A syringe's plunger has to push and pull a 2 mm axle that crosses its line at right angles, and the axle must be free to turn. The plunger ends in a round thumb pad, 14 mm across and 1.4 mm thick, whose middle lies 5 mm short of the axle's centre. Crossed ribs 1 mm thick run up to the pad. Two of these pieces share the job, one on each side of the rib that stands square to the axle. Together they carry 20 N either way, and an estimated 51 N of pull in a snatch. Children fit them by hand; 100,000 a year.

To pull as well as push, the piece must reach round the pad. A T-slot does that in a flat plate of 2.5 mm plywood, laser-cut. The bar of the T, 15 x 1.32 mm, is pressed over the pad's edge. The stem, 1.3 mm wide, lets the other rib through.

A 2.2 mm hole lets the axle turn. The plate is round about it, 19 mm across, and square toward the syringe, where it reaches 6.5 mm beyond the middle of the pad. On the push, 3.2 mm of wood stands between slot and hole.

The pull is the harder case. It hangs on two walls 2 mm wide beside the pad. With 5 N on each lip, 4.7 mm from the wall's middle, they see about 15 MPa; a 51 N snatch would make about 38. That is near plywood's limit and needs a test.

CAD program (CadQuery, mm):

```python
"""Plunger block. One of two cheeks on the rear axle. Its T-slot takes a rib and the thumb pad, so that the plunger pulls as well as pushes."""

import cadquery as cq

SHEET = 2.5  # bought as 2.4 to 2.6, and set to each batch as measured
TIGHT = 0.08  # a fixed slot is so much under what it takes
RUNNING_HOLE = 2.2
BLOCK_WIDTH, BLOCK_NOSE = 19, 6.5  # the nose reaches so far up the plunger from the middle of its pad
PAD_TO_AXLE = 5
PAD_SLOT_LENGTH, RIB_SLOT_WIDTH = 15, 1.3
PAD_THICKNESS = 1.4

block = (
    cq.Workplane("XY")
    .moveTo(0, -BLOCK_WIDTH / 2)
    .threePointArc((BLOCK_WIDTH / 2, 0), (0, BLOCK_WIDTH / 2))
    .hLine(-(PAD_TO_AXLE + BLOCK_NOSE))
    .vLine(-BLOCK_WIDTH)
    .close()
    .moveTo(0, 0)
    .circle(RUNNING_HOLE / 2)
    .extrude(SHEET)
    .moveTo(-PAD_TO_AXLE, 0)
    .rect(PAD_THICKNESS - TIGHT, PAD_SLOT_LENGTH)
    .cutBlind(SHEET)
    .moveTo(-PAD_TO_AXLE - BLOCK_NOSE / 2, 0)
    .rect(BLOCK_NOSE, RIB_SLOT_WIDTH)
    .cutBlind(SHEET)
)

result = block
```
